A 100 W servo motor is bolted to a gear reducer through this piece. From its face on the reducer (z = 0) the motor face lies at z = 17.5, with a 40 mm square flange, a 30 mm pilot up to 5 mm high and four M4 screws on a 46 mm circle; the reducer offers a 26.48 mm register 1.5 mm high, four M2.5 threads on a 33 mm circle, the first 30 degrees from the horizontal, and a 2 mm dowel standing out 1 mm on the same circle at 255 degrees. Inside spins a shaft clamp that sweeps 24 mm, whose screw, at z = 4.5 and 7.2 mm beside the axis on the first thread's side, must be reached from above with a 2.5 mm key and the opening closed to IP54; 1,800 a year, 0.85 N m of motor reaction at peak.

I cut it from 6061-T6 bar. It is bored and milled on a chucking stub, which is then turned off together with the front cone.

The outline follows the motor's 40 mm square, with corners turned to 54 mm; the M4 threads keep at least 1.7 mm of metal outside them. A 26.5 mm bore fits the register and passes the spinning clamp with about 1.2 mm to spare. From the motor side a 30.02 mm recess, 10 mm deep, takes the pilot.

The four M2.5 screws bear on the floor of that recess. Their circle is wider than the recess is, so 6 mm counterbores scallop its wall. With heads 2.5 mm high, 7.5 mm stays free above them, enough for the 5 mm pilot.

A 5 mm hole leads straight to the clamp screw, and its outer 7 mm is threaded M6 for a plug. The dowel hole is 2.1 mm with a wide mouth: it only clocks the piece, while the register centres it.

CAD program (CadQuery, mm):

```python
"""Motor adapter. z = 0 is the face on the input housing. The cone leaves an arch on each flat."""

import math
import cadquery as cq

EDGE = 0.3  # chamfer
ADAPTER_DOWEL_ANGLE = 255
ADAPTER_DOWEL_HOLE_D, ADAPTER_DOWEL_HOLE_L, ADAPTER_DOWEL_MOUTH_D = 2.1, 2, 2.7
ADAPTER_W = 40
ADAPTER_L = 17.5
ADAPTER_CORNER_D = 54
CONE_D, CONE_L = 39, 5.5
ADAPTER_BORE = 26.5  # H7
MOTOR_PILOT_D = 30 + 0.02
MOTOR_PILOT_L = 10
MOTOR_PCD = 46
MOTOR_SCREW_D = 4
MOTOR_SCREW_PITCH = 0.7
MOTOR_THREAD_L, MOTOR_DRILL_L = 9, 10.5
ADAPTER_PCD = 33
ADAPTER_SCREW_ANGLE = 30  # the screws miss the access hole
ADAPTER_HOLE_D = 2.7
COUNTERBORE_D = 6  # scallops in the wall of the pilot
ADAPTER_GRIP = ADAPTER_L - MOTOR_PILOT_L  # the heads bear on the floor of the pilot
ACCESS_X, ACCESS_Z = 7.2, 4.5  # in line with the clamp screw
ACCESS_D = 5
PLUG_D = 6
PLUG_THREAD_L = 7


def polar(r, degrees):
    return r * math.cos(math.radians(degrees)), r * math.sin(math.radians(degrees))


def on_circle(pcd, count, first):
    return [polar(pcd / 2, first + k * 360 / count) for k in range(count)]


MOTOR_HOLES = on_circle(MOTOR_PCD, 4, 45)
ADAPTER_HOLES = on_circle(ADAPTER_PCD, 4, ADAPTER_SCREW_ANGLE)
ADAPTER_DOWEL = polar(ADAPTER_PCD / 2, ADAPTER_DOWEL_ANGLE)

motor_face = cq.Workplane("XY", origin=(0, 0, ADAPTER_L))
access_face = cq.Workplane(
    cq.Plane(origin=(ACCESS_X, ADAPTER_W / 2, ACCESS_Z), xDir=(1, 0, 0), normal=(0, 1, 0)))
dowel_face = cq.Workplane(
    cq.Plane(origin=(*ADAPTER_DOWEL, 0), xDir=(1, 0, 0), normal=(0, 0, -1)))

adapter = (
    cq.Workplane("XZ")
    .polyline([
        (ADAPTER_BORE / 2 + EDGE, 0),
        (CONE_D / 2, 0),
        (ADAPTER_CORNER_D / 2, CONE_L),
        (ADAPTER_CORNER_D / 2, ADAPTER_L - EDGE),
        (ADAPTER_CORNER_D / 2 - EDGE, ADAPTER_L),
        (MOTOR_PILOT_D / 2 + EDGE, ADAPTER_L),
        (MOTOR_PILOT_D / 2, ADAPTER_L - EDGE),
        (MOTOR_PILOT_D / 2, ADAPTER_GRIP),
        (ADAPTER_BORE / 2, ADAPTER_GRIP),
        (ADAPTER_BORE / 2, EDGE),
    ])
    .close()
    .revolve(360, (0, 0, 0), (0, 1, 0))
    .intersect(cq.Workplane("XY").box(ADAPTER_W, ADAPTER_W, 2 * ADAPTER_L))
)

adapter = (
    adapter.copyWorkplane(motor_face)
    .pushPoints(ADAPTER_HOLES)
    .cboreHole(ADAPTER_HOLE_D, COUNTERBORE_D, MOTOR_PILOT_L)
    .pushPoints(MOTOR_HOLES)
    .hole(MOTOR_SCREW_D, MOTOR_THREAD_L)
    .pushPoints(MOTOR_HOLES)
    .hole(MOTOR_SCREW_D - MOTOR_SCREW_PITCH, MOTOR_DRILL_L)
)

adapter = (
    adapter.copyWorkplane(access_face)
    .pushPoints([(0, 0)])
    .cboreHole(ACCESS_D, PLUG_D, PLUG_THREAD_L, ADAPTER_W / 2)
)

adapter = (
    adapter.copyWorkplane(dowel_face)
    .pushPoints([(0, 0)])
    .cskHole(ADAPTER_DOWEL_HOLE_D, ADAPTER_DOWEL_MOUTH_D, 90, ADAPTER_DOWEL_HOLE_L)
)

result = adapter
```
